This housing closes the rear of a 115 mm square servo motor body and carries brake, bearing, resolver and terminal box, in coolant spray and at 100 °C; 12,000 are needed a year. Measured back from the joint face, on the axis: body register 105.94 × 7 mm, with a 1.5 mm O-ring and M5 threads at (±51.4, ±32.2); 76 mm brake at 12, with a 41 mm pilot and three M4 screws on 65 mm; 47 × 14 bearing at 15, with shim and circlip; 52.4 mm resolver at 34; at 47, M3 screws for three resolver clamps on 70 mm and three board posts on 65 mm; lid at 85, with a 98.6 mm spigot and M4 screws at (±33, ±44.3). The box seats 61 above the axis, centred at 42.5, with M4 screws at ±24 across and ±37.5 along; its circuit board lies 4 lower, on M3 screws at (9, 30), (-18, -4) and (±16.5, -27.5), and its M4 earth screw stands at (17.7, 17), all measured from the box's centre to the right, seen from behind, and forward. The brake reacts 11 N m, and the bearing 140 N.

So many seats on one axis, at 12,000 a year, call for an A380 die casting with 0.5 mm left on the faces that are turned.

A 3.5 mm bulkhead carries the central hub. The brake's face and screw bosses look forward. The bearing and resolver bores step outward to the rear, 47 then 52.4 mm, so both are turned from that side, each within 0.03 mm of the register.

The barrel starts at 55.3 mm radius and tapers by 1.1° for the die. Four ribs carry the lid's screws. Cores through windows in the bulkhead take 1.4 to 2.7 mm off the inside of these ribs, but still leave them about 9 mm thick, beside a barrel wall of 3 to 6 mm. Pores are likely there, so the first castings must be X-rayed or cut open at the lid's screws before the die is released. A 6.5 mm plate outside the barrel takes the M5 screws to the body.

A slide forms the opening under the terminal box, with bosses for its board and earth screw. The box seat is milled flat for a gasket. At the rear edge a rebate 1.15 mm deep leaves room for a squeezed 1.5 mm O-ring under the lid.

The part in build123d (millimetres):

```python
"""Rear housing. z runs rearward from the joint face, y upward. A name that ends in _AT is a distance behind the motor's mounting face, which lies 171 ahead of the joint face."""

from functools import cache
from math import atan2, cos, degrees, radians, sin, tan
from build123d import *

FLANGE = 115
FLANGE_T = 9
STOCK, DRAFT, CORE_DRAFT, LEAD_IN = 0.5, 1.5, 3, 0.5
REGISTER_D = 106
REGISTER_L = 7
GLAND_DEPTH = 1.15
CLEAR = {3: 3.4, 4: 4.5, 5: 5.5}
PITCH = {3: 0.5, 4: 0.7, 5: 0.8, 6: 1}
CORE = {d: d - pitch for d, pitch in PITCH.items()}
RUN_OUT = 2.5  # drilled past each blind thread
CORED_LEAD = (3.1, 2.6, 8.5)  # cast for an M4 hole: mouth, tip, depth
BODY_L, CROWN, CHANNEL, CHANNEL_R, LOBE_R = 162, 1.5, 36.5, 10, 4
PORT = (51.4, 32.2)
JOINT_AT = FLANGE_T + BODY_L
BRAKE_AT = 183
BRAKE_PILOT = 41
BOSS_CIRCLE, BOSS_D, BOSS_DRAFT, BRAKE_TAP_L = 65, 8, 1.3, 12.5
BOSS_ANGLES, CLAMP_ANGLES = (30, 150, 270), (90, 210, 330)
REAR_BEARING, REAR_BEARING_AT = (20, 28.6, 47, 14), 186  # 6204
SHIM_AT, SHIM_T = REAR_BEARING_AT + REAR_BEARING[3], 0.5  # picked in steps of 0.1, so that neither ring has end play
CLIP_AT = SHIM_AT + SHIM_T
BORE_CLIP = (41, 49.5, 1.75, -6.4)
CLIP_PLAY = 0.1
CLIP_GROOVE_AT = CLIP_AT - CLIP_PLAY  # the bearing's circlip bears on its groove's rear flank
RESOLVER_D = 52.4
RESOLVER_AT = 205
PAD_AT, PAD_R, PAD_TAP_L, BULKHEAD_AT, BULKHEAD_T = 218, 41.5, 7.5, 213.5, 3.5
CLAMP_CIRCLE = 70
CLAMP_BOSS_D = 7
REAR_L, REAR_PLATE_T, BARREL_R, BARREL_DRAFT = 85, 6.5, 55.3, 1.1
EAR, RIB_R, RIB_DRAFT, EAR_TAP_L = (33, 44.3), 5.7, 0.7, 11
FRONT_ROOM_R, REAR_ROOM_R, ROOM_DRAFT, REAR_HUB_R = REGISTER_D / 2 - STOCK, 49.6, 1.3, 28
WINDOWS, WINDOW_R = ((39.5, 42, 14), (74, 44, 11.5)), 2.5  # root and tip of the cores that thin the ribs: depth, inner radius, half angle
RIB_BLEND, SEAT_BLEND = 3, 1
REBATE_D = 102.6
SEAT_HEIGHT, BOX_W, BOX_R = 61, 56, 4
BOX_SCREW, BOX_TAP_L = (24, 37.5), 9.2
HOOD = (25.4, 37.6)
HOOD_BEVEL = 8.7
LID_WALL = 2.6
POCKET_FLOOR = 42.5
BOARD_Z, BOARD_SCREWS, BOARD_BOSS_D = -4, ((9, 30), (-18, -4), (-16.5, -27.5), (16.5, -27.5)), 6.5
BOARD_TAPS = ((BOARD_SCREWS[:2], 7.5), (BOARD_SCREWS[2:], 6))  # places and depth; the two rearmost holes end 1.6 above the rear room
EARTH, EARTH_BOSS_D, EARTH_TAP_L = (17.7, 17), 9, 11  # its boss is faced with the seat, and stays bare


def outline(points, plane=Plane.XY):
    """A face through (u, v) corners; a third number rounds that corner."""
    area = sum(a[0] * b[1] - a[1] * b[0] for a, b in zip(points, [*points[1:], points[0]]))
    with BuildSketch(plane) as sketch:
        Polygon(*[p[:2] for p in points[::1 if area > 0 else -1]], align=None)
        for u, v, radius in (p for p in points if len(p) > 2):
            fillet(sketch.vertices().sort_by_distance((u, v, 0))[0], radius)
    return sketch.sketch


def section(points):
    """Half a section through the axis, from (r, z) corners."""
    return outline(points, Plane.XZ)


def mirrored(half):
    return [*half, *[(-p[0], *p[1:]) for p in reversed(half)]]


def corners(x, y):
    return [(x, y), (-x, y), (-x, -y), (x, -y)]


def polar(r, angle):
    return r * cos(radians(angle)), r * sin(radians(angle))


def slope(length, angle):
    return length * tan(radians(angle))


def level(z, way=1):
    """The plane at z, facing toward the rear (1) or the front (-1)."""
    return Plane((0, 0, z), (1, 0, 0), (0, 0, way))


def tapped(d, length):
    """Section of a blind tapped hole that runs from z = 0 downward."""
    r, depth = CORE[d] / 2, length + RUN_OUT
    return section([(0, 0), (d / 2, 0), (d / 2, -length), (r, -length), (r, -depth), (0, -depth - slope(r, 20))])


def tap(d, length, places):
    """Blind tapped holes, one below each place."""
    with BuildPart() as hole:
        revolve(tapped(d, length), Axis.Z)
    return [place * hole.part for place in places]


def cored(mouth, tip, depth, places):
    """Tapered core pins, one below each place."""
    with BuildPart() as pin:
        Cone(tip / 2, mouth / 2, depth, align=(Align.CENTER, Align.CENTER, Align.MAX))
    return [place * pin.part for place in places]


REGISTER_BORE = [(REGISTER_D / 2 + 0.4, 0), (REGISTER_D / 2, 1.1), (REGISTER_D / 2, REGISTER_L + 0.5)]  # with a lead-in for the O-ring


def body_outline(plane):
    """Four crowned faces with a channel in each corner."""
    edge = FLANGE / 2 - CROWN
    with BuildSketch(plane) as sketch:
        with BuildLine():
            for a, b in ((1, 0), (0, 1), (-1, 0), (0, -1)):
                turned = [(a * x - b * y, b * x + a * y) for x, y in ((edge, -CHANNEL), (FLANGE / 2, 0), (edge, CHANNEL), (CHANNEL, CHANNEL), (CHANNEL, edge))]
                ThreePointArc(*turned[:3])
                Polyline(*turned[2:])
        make_face()
        fillet([v for v in sketch.vertices() if max(abs(v.X), abs(v.Y)) < CHANNEL + 1], CHANNEL_R)
        fillet([v for v in sketch.vertices() if max(abs(v.X), abs(v.Y)) > edge - 0.1], LOBE_R)
    return sketch.sketch


def octagon(inset, radius=2):
    """Corners of the hood's plan, drawn in by inset."""
    x, y = HOOD[0] - inset, HOOD[1] - inset
    bevel = HOOD_BEVEL - inset * (2 - 2 ** 0.5)
    return mirrored([(x - bevel, -y, radius), (x, bevel - y, radius), (x, y - bevel, radius), (x - bevel, y, radius)])


SEAT = Plane((0, SEAT_HEIGHT, REAR_L / 2), (1, 0, 0), (0, 1, 0))  # the terminal box's frame on the rear housing
SEAT_PLAN = mirrored([(BOX_W / 2 - 0.5, -REAR_L / 2 - STOCK, BOX_R + 1), (BOX_W / 2 + 0.4, REAR_L / 2 - REAR_PLATE_T), (BOX_W / 2 + 0.1, REAR_L / 2 + STOCK, BOX_R)])


@cache
def box_pocket():
    """The opening under the terminal box, between the bosses of the connector board and the earth screw."""
    depth = SEAT_HEIGHT - POCKET_FLOOR
    with BuildPart() as pocket:
        extrude(outline(octagon(LID_WALL), level(STOCK, -1)), depth + STOCK, taper=2)
        bosses = [(place, to_wall, BOARD_BOSS_D, BOARD_Z) for place, to_wall in zip(BOARD_SCREWS, (90, 180, 225, 315))] + [(EARTH, 0, EARTH_BOSS_D, STOCK)]
        for place, to_wall, d, top in bosses:
            with BuildSketch(level(-depth - 1)):
                with Locations(Pos(*place) * Rot(0, 0, to_wall) * Pos(d, 0)):
                    SlotCenterToCenter(2 * d, d + 2 * slope(depth + top, 2))
            extrude(amount=depth + 1 + top, taper=2, mode=Mode.SUBTRACT)
    return pocket.part


@cache
def rib_cores():
    """The front room runs on through four windows of the bulkhead, and thins the ribs."""
    with BuildPart() as core:
        for z, inner, half in WINDOWS:
            outer = FRONT_ROOM_R - slope(z + STOCK, ROOM_DRAFT) - 0.1
            with BuildSketch(level(z)) as sketch:
                Circle(outer)
                Circle(inner, mode=Mode.SUBTRACT)
                Polygon((0, 0), polar(FLANGE, -half), polar(FLANGE, half), align=None, mode=Mode.INTERSECT)
                fillet(sketch.vertices(), WINDOW_R)
        loft(ruled=True)
    return [Rot(0, 0, degrees(atan2(y, x))) * core.part for x, y in corners(*EAR)]


BOX_LEADS = cored(*CORED_LEAD, [SEAT.location * Pos(x, y, STOCK) for x, y in corners(*BOX_SCREW)])


@cache
def rear_housing_casting():
    end, barrel = REAR_L + STOCK, REAR_L + STOCK - REAR_PLATE_T
    hub, wall, pad = BRAKE_AT - JOINT_AT - STOCK, BULKHEAD_AT - JOINT_AT, PAD_AT - JOINT_AT + STOCK
    floor, step = REAR_BEARING_AT - JOINT_AT + STOCK, RESOLVER_AT - JOINT_AT + STOCK
    pilot_r, bearing_r, resolver_r = BRAKE_PILOT / 2 - STOCK, REAR_BEARING[2] / 2 - STOCK, RESOLVER_D / 2 - STOCK
    with BuildPart() as casting:
        with BuildSketch(level(REAR_PLATE_T)):
            Circle(BARREL_R)
        extrude(amount=barrel, taper=BARREL_DRAFT)
        with BuildSketch(level(REAR_PLATE_T)):
            RectangleRounded(2 * (EAR[0] + RIB_R), 2 * (EAR[1] + RIB_R), RIB_R)
        extrude(amount=barrel, taper=RIB_DRAFT)
        fillet([e for e in casting.edges(Select.NEW) if e.length > REAR_L / 2 and e.center().Y < EAR[1]], RIB_BLEND)
        extrude(body_outline(level(REAR_PLATE_T, -1)), REAR_PLATE_T + STOCK, taper=DRAFT)
        extrude(outline(SEAT_PLAN, SEAT.offset(STOCK)), SEAT_HEIGHT - EAR[1], dir=(0, -1, 0))
        fillet([e for e in casting.edges(Select.NEW) if e.length > REAR_L / 2 and e.center().Y > EAR[1]], SEAT_BLEND)
        revolve(section([(0, -STOCK), (FRONT_ROOM_R, -STOCK), (FRONT_ROOM_R - slope(wall + STOCK, ROOM_DRAFT), wall, 2),
                         (REAR_HUB_R + slope(wall - hub, CORE_DRAFT), wall, 2), (REAR_HUB_R, hub), (pilot_r + 0.1, hub), (pilot_r - 0.2, floor),
                         (bearing_r - 0.4, floor, 0.8), (bearing_r + 0.25, step), (resolver_r - 0.3, step, 0.8), (resolver_r + 0.25, pad), (PAD_R, pad),
                         (PAD_R + 0.3, wall + BULKHEAD_T, 1), (REAR_ROOM_R - slope(end - wall - BULKHEAD_T, DRAFT), wall + BULKHEAD_T, 2), (REAR_ROOM_R, end), (0, end)]),
                Axis.Z, mode=Mode.SUBTRACT)
        for angles, circle, across, height in ((BOSS_ANGLES, BOSS_CIRCLE, BOSS_D, wall - hub), (CLAMP_ANGLES, CLAMP_CIRCLE, CLAMP_BOSS_D, PAD_TAP_L)):
            for angle in angles:
                half = across / 2 + slope(height + 1, BOSS_DRAFT)
                boss = [(REAR_HUB_R - 1.5, -half), (circle / 2 + half, -half, half - 0.5), (circle / 2 + half, half, half - 0.5), (REAR_HUB_R - 1.5, half)]
                extrude(Rot(0, 0, angle) * outline(boss, level(wall + 1, -1)), height + 1, taper=BOSS_DRAFT)
        add([SEAT * box_pocket(), *rib_cores(), *BOX_LEADS], mode=Mode.SUBTRACT)
        add(cored(*CORED_LEAD, [Pos(x, y, end) for x, y in corners(*EAR)]), mode=Mode.SUBTRACT)
    return casting.part


def clip_groove(r, floor, z, width):
    return [(r, z), (floor, z), (floor, z + width + CLIP_PLAY), (r, z + width + CLIP_PLAY)]


REAR_BORE = [(r, z - JOINT_AT) for r, z in [
    (BRAKE_PILOT / 2 + LEAD_IN, BRAKE_AT), (BRAKE_PILOT / 2, BRAKE_AT + LEAD_IN), (BRAKE_PILOT / 2, REAR_BEARING_AT), (REAR_BEARING[2] / 2, REAR_BEARING_AT),
    *clip_groove(REAR_BEARING[2] / 2, BORE_CLIP[1] / 2, CLIP_GROOVE_AT, BORE_CLIP[2]), (REAR_BEARING[2] / 2, RESOLVER_AT - LEAD_IN), (REAR_BEARING[2] / 2 + LEAD_IN, RESOLVER_AT),
    (RESOLVER_D / 2, RESOLVER_AT), (RESOLVER_D / 2, PAD_AT - LEAD_IN), (RESOLVER_D / 2 + LEAD_IN, PAD_AT)]]


@cache
def make_rear_housing():
    hub, pad = BRAKE_AT - JOINT_AT, PAD_AT - JOINT_AT
    with BuildPart() as housing:
        add(rear_housing_casting())
        revolve(section([(0, hub - 1), (PAD_R, hub - 1), (PAD_R, hub), *REAR_BORE, (PAD_R + 1, pad), (PAD_R + 1, pad + 1), (0, pad + 1)]), Axis.Z, mode=Mode.SUBTRACT)
        revolve(section([(FLANGE, -1), (FLANGE, 0), *REGISTER_BORE, (0, REGISTER_BORE[-1][1]), (0, -1)]), Axis.Z, mode=Mode.SUBTRACT)
        revolve(section([(PAD_R, REAR_L - GLAND_DEPTH), (REBATE_D / 2, REAR_L - GLAND_DEPTH), (REBATE_D / 2, REAR_L), (FLANGE, REAR_L), (FLANGE, REAR_L + 1), (PAD_R, REAR_L + 1)]),
                Axis.Z, mode=Mode.SUBTRACT)
        with BuildSketch(SEAT):
            Rectangle(FLANGE, FLANGE)
        extrude(amount=1, mode=Mode.SUBTRACT)
        with Locations(*corners(*PORT)):
            Hole(CLEAR[5] / 2)
        add(tap(4, EAR_TAP_L, [Pos(x, y, REAR_L) for x, y in corners(*EAR)]), mode=Mode.SUBTRACT)
        add(tap(4, BRAKE_TAP_L, [Pos(*polar(BOSS_CIRCLE / 2, a), hub) * Rot(180, 0, 0) for a in BOSS_ANGLES]), mode=Mode.SUBTRACT)
        add(tap(3, PAD_TAP_L, [Pos(x, y, pad) for x, y in BOSSES + CLAMP_SCREWS]), mode=Mode.SUBTRACT)
        add(tap(4, BOX_TAP_L, [SEAT.location * Pos(x, y) for x, y in corners(*BOX_SCREW)]), mode=Mode.SUBTRACT)
        for places, length in BOARD_TAPS:
            add(tap(3, length, [SEAT.location * Pos(x, y, BOARD_Z) for x, y in places]), mode=Mode.SUBTRACT)
        add(tap(4, EARTH_TAP_L, [SEAT.location * Pos(*EARTH)]), mode=Mode.SUBTRACT)
    return housing.part


BOSSES = [polar(BOSS_CIRCLE / 2, a) for a in BOSS_ANGLES]
CLAMP_SCREWS = [polar(CLAMP_CIRCLE / 2, a) for a in CLAMP_ANGLES]

result = make_rear_housing()
```
